- Closes the right side of a bottling machine's base and the front face of its right front leg.
- Datum: lower front outer corner. The frame of 40 mm square tube lies directly behind.
- M4 threads in the side rails: 58, 198, 398 and 538 mm back, at heights 36 and 523.5.
- M4 threads in the leg's front, 21.5 mm in from the side: heights 36 and 523.5.
- Door hinge threads, M4, 27 mm in: heights 53, 83, 452 and 482. The door's edge is 43 mm in.
- Air regulator, 0.5 kg: two M5 screws 416 mm back, heights 218 and 286. M20 hose gland 348 mm back, height 90.
- The deck's rim hangs outside the panel, down to height 535, with 1.2 mm of play.
- Side length 596 mm. Wiped daily, sticky splashes.
- 25 a year.

The panel has to cover two faces of the frame and shed syrup, so I make it from one sheet of 1.5 mm stainless 304, laser-cut, folded once and polished. The fold at the front leaves no open seam on the corner the operator sees.

The front flange is 40 mm wide. That covers all but 1.5 mm of the leg and stops 3 mm short of the door. The hinge screws pass through it into the leg, so the tube carries the door and the sheet is only clamped between.

The panel is 543 mm high, which puts its top edge 8 mm up behind the deck's rim, where drips run off outside it. All M4 holes are 4.5 mm. That gives a screw only 0.25 mm each way, and a welded frame of this size can be out by 1 mm or more. So the holes for the frame's M4 threads must be marked through the clamped panel and drilled after welding. The regulator's holes are 5.5 mm and the gland's 20.5 mm, cut in the same laser run.

The part in build123d (millimetres):

```python
"""Right panel.
The origin is the middle of the outer face; x runs to the front, y up and z into the machine.
The brief's datum, the lower front outer corner, lies at (298, -271.5, 0)."""

from build123d import *

UP = (0, 0, 1)
RIGHT = (1, 0, 0)
LEFT = (-1, 0, 0)
BACK = (0, 1, 0)
FRONT = (0, -1, 0)
SIDES = (1, -1)
CLEAR = {3: 3.4, 4: 4.5, 5: 5.5, 6: 6.6, 8: 9, 10: 11, 12: 13.5}


def place(at, z=UP, x=None):
    """A frame at a point, with its z along a direction."""
    return Plane(at, x_dir=x or (RIGHT if z[2] else UP), z_dir=z).location


def seats(points, way=UP, on=Location()):
    """Frames for screws whose heads lie at the points and look that way."""
    return [on * place(p, way) for p in points]


CAB_W, CAB_D, SKIRT_Z, DECK_Z = 550, 600, 60, 620
SKIN = 1.5
BODY_X, BODY_Y = CAB_W / 2 - 2, CAB_D / 2 - 2
TUBE = 40
DECK_T = 15
FOOT_T = 16
FRAME_Z, FRAME_TOP = SKIRT_Z + FOOT_T, DECK_Z - SKIN - DECK_T
LEG_X = BODY_X - SKIN - TUBE / 2
RAIL_Z = (FRAME_Z + TUBE / 2, FRAME_TOP - TUBE / 2)
PANEL_H = FRAME_TOP - 0.5 - SKIRT_Z
HINGE_X = 233
HINGE_Z = (128, 527)
HINGE_T = 2
HINGE_HOLE = (13, 15)
GLAND_HOLE = 20.5
CABINET = Pos(0, CAB_D / 2, 0)
FACE_Y = CAB_D / 2 - BODY_Y
RIGHT_PANEL, LEFT_PANEL = (CABINET * place((s * BODY_X, 0, SKIRT_Z + PANEL_H / 2), (-s, 0, 0), (0, -s, 0)) for s in SIDES)
HINGES = [place((HINGE_X, FACE_Y, z), FRONT, RIGHT) for z in HINGE_Z]
RIGHT_SCREWS, LEFT_SCREWS = (seats([(s * BODY_X, y, z) for z in RAIL_Z for y in (-240, -100, 100, 240)], (s, 0, 0), CABINET) for s in SIDES)
RIGHT_STILE_SCREWS, LEFT_STILE_SCREWS = (seats([(s * LEG_X, -BODY_Y, z) for z in RAIL_Z], FRONT, CABINET) for s in SIDES)
DOOR_HINGE_SCREWS, LEG_HINGE_SCREWS = ([h * Pos(i * HINGE_HOLE[0], j * HINGE_HOLE[1], HINGE_T) for h in HINGES for j in SIDES] for i in (-1, 1))
AIR_GLAND = place((BODY_X, 350, 150), RIGHT)
AIR_STAND = 45
AIR_UNIT = Pos(BODY_X + AIR_STAND, 418, 312)
AIR_SCREWS = seats([(4 - AIR_STAND, 0, s * 34) for s in SIDES], RIGHT, AIR_UNIT)
HOLES = []
POINT = 0.3


def block(x0, x1, y0, y1, z0, z1, r=0, mode=Mode.ADD):
    """A block between limits, its upright edges rounded by r."""
    with BuildSketch(Plane.XY.offset(z0)) as plan:
        with Locations(((x0 + x1) / 2, (y0 + y1) / 2)):
            RectangleRounded(x1 - x0, y1 - y0, r) if r else Rectangle(x1 - x0, y1 - y0)
    extrude(plan.sketch, z1 - z0, mode=mode)


def under(frames, piece=Location(), gap=0):
    """Where holes start in a piece that lies so far under these seats, and which way they run."""
    frames = [piece.inverse() * f * Pos(0, 0, -gap) for f in frames]
    return [(f.position, -f.z_axis.direction) for f in frames]


def sink(where, kind, outline, **sizes):
    """Cuts a hole of this outline (radius, depth) at each spot."""
    with BuildPart() as cutter:
        with BuildSketch(Plane.XZ):
            Polygon((0, 0), *outline, align=None)
        revolve(axis=Axis.Z)
    add([Plane(at, z_dir=way).location * cutter.part for at, way in where], mode=Mode.SUBTRACT)
    HOLES.extend({"kind": kind, "at": at, "way": way, **sizes} for at, way in where)


def drill(where, d, depth, blind=False):
    """Plain holes, right through a wall of that depth or ending in the drill's point."""
    sink(where, "drill", [(d / 2, 0), (d / 2, depth), (0, depth + POINT * d * blind)], d=d, depth=depth, blind=blind)


def bend_radius(t):
    return t * (1 if t < 3 else 1.25 if t < 6 else 1.5)


def tray(w, d, t, flanges):
    """A sheet of w by d outside, lying on z = 0, with flanges {side: height} bent up square.
    Where two flanges meet, the corner is TIG welded and dressed; it is drawn open"""
    r = bend_radius(t)
    half = {RIGHT: w / 2, LEFT: w / 2, BACK: d / 2, FRONT: d / 2}
    flat = {side: size - (r + t) * (side in flanges) for side, size in half.items()}
    block(-flat[LEFT], flat[RIGHT], -flat[FRONT], flat[BACK], 0, t)
    for side, height in flanges.items():
        ahead, behind = (side[1], -side[0], 0), (-side[1], side[0], 0)
        across = Plane(Vector(side) * flat[side] + Vector(behind) * flat[behind], x_dir=side, z_dir=ahead)
        with BuildSketch(across) as section:
            with Locations((0, r + t)):
                Circle(r + t)
                Circle(r, mode=Mode.SUBTRACT)
            Rectangle(r + t, r + t, align=Align.MIN, mode=Mode.INTERSECT)
            with Locations((r, r + t)):
                Rectangle(t, height - r - t, align=Align.MIN)
        extrude(section.sketch, flat[ahead] + flat[behind])
        ears = [(r - 0.2) * (end in flanges) for end in (behind, ahead)]  # they close a corner between two flanges
        with BuildSketch(across.offset(-ears[0])) as leg:
            with Locations((r, r + 2 * t)):
                Rectangle(t, height - r - 2 * t, align=Align.MIN)
        extrude(leg.sketch, flat[ahead] + flat[behind] + sum(ears))


with BuildPart() as panel:
    tray(2 * BODY_Y, PANEL_H, SKIN, {RIGHT: TUBE})
    drill(under(RIGHT_SCREWS + RIGHT_STILE_SCREWS, RIGHT_PANEL) + under(LEG_HINGE_SCREWS, RIGHT_PANEL, HINGE_T), CLEAR[4], SKIN)
    drill(under(AIR_SCREWS, RIGHT_PANEL, 4), CLEAR[5], SKIN)
    drill(under([AIR_GLAND], RIGHT_PANEL), GLAND_HOLE, SKIN)

result = panel.part
```
